A mobile robot cabinet carries its 15 kg controller low down, across two cross members. This is one of them; we need 240 a year.

- It is welded between two long floor rails, whose inner faces are 738 mm apart. The rails are 40 mm high with 1.5 mm walls.
- Its top is level with the rails' tops. A floor sheet lies against the rails' undersides, so nothing may hang lower.
- The controller's foot, 40 mm wide, rests on top and is held by two M5 screws, 197 mm either side of the middle.
- On one of the pair, two earth studs with 13 mm flanges are welded on top, 245 and 290 mm from the middle.
- Load: half the controller, at 3 g when the cabinet is rolled over a sill, so 220 N shared by the two screws.
- Dry, inside a closed cabinet.

The heights leave exactly 40 mm, and the controller's foot is 40 wide, so a 40 x 40 square tube fits both without packing. I saw it square to 738 mm from S235, which welds readily to the rails.

Strength asks little. Each screw brings 110 N, 172 mm from the end: 110 x 172 = 19,000 N mm. With a 1.5 mm wall, rounded corners and a hole in the top, the section modulus is about 2,380 mm³, which gives 8 MPa. A thicker wall would only add mass.

A 1.5 mm wall holds less than two turns of an M5 thread, so the two holes are 7 mm, for rivet nuts. They are drilled from a jig once the frame is welded, because weld shrinkage would otherwise move them off the controller's holes. The top stays plain elsewhere, which leaves flat steel for the earth studs.

The part in CadQuery (millimetres):

```python
"""Bearer."""

import cadquery as cq

FRAME_Y = 409  # half width
SECTION = 40
SECTION_R = 4
LIGHT_WALL = 1.5
INNER_Y = FRAME_Y - SECTION
RIVET_NUT = 7  # the rivet nut's hole
CONTROLLER_HOLES = 394


def box_section(w, h, wall, half_length):
    bore = (
        cq.Workplane("XY")
        .box(2 * half_length, w - 2 * wall, h - 2 * wall)
        .edges("|X")
        .fillet(SECTION_R - wall)
    )
    return (
        cq.Workplane("XY")
        .box(2 * half_length, w, h)
        .edges("|X")
        .fillet(SECTION_R)
        .cut(bore)
    )


width = SECTION
wall = LIGHT_WALL
half_length = INNER_Y
height = SECTION

result = (
    box_section(width, height, wall, half_length)
    .faces(">Z")
    .workplane(origin=(0, 0, 0))
    .rarray(CONTROLLER_HOLES, 1, 2, 1)
    .circle(RIVET_NUT / 2)
    .cutBlind(-(wall + 1))
)
```
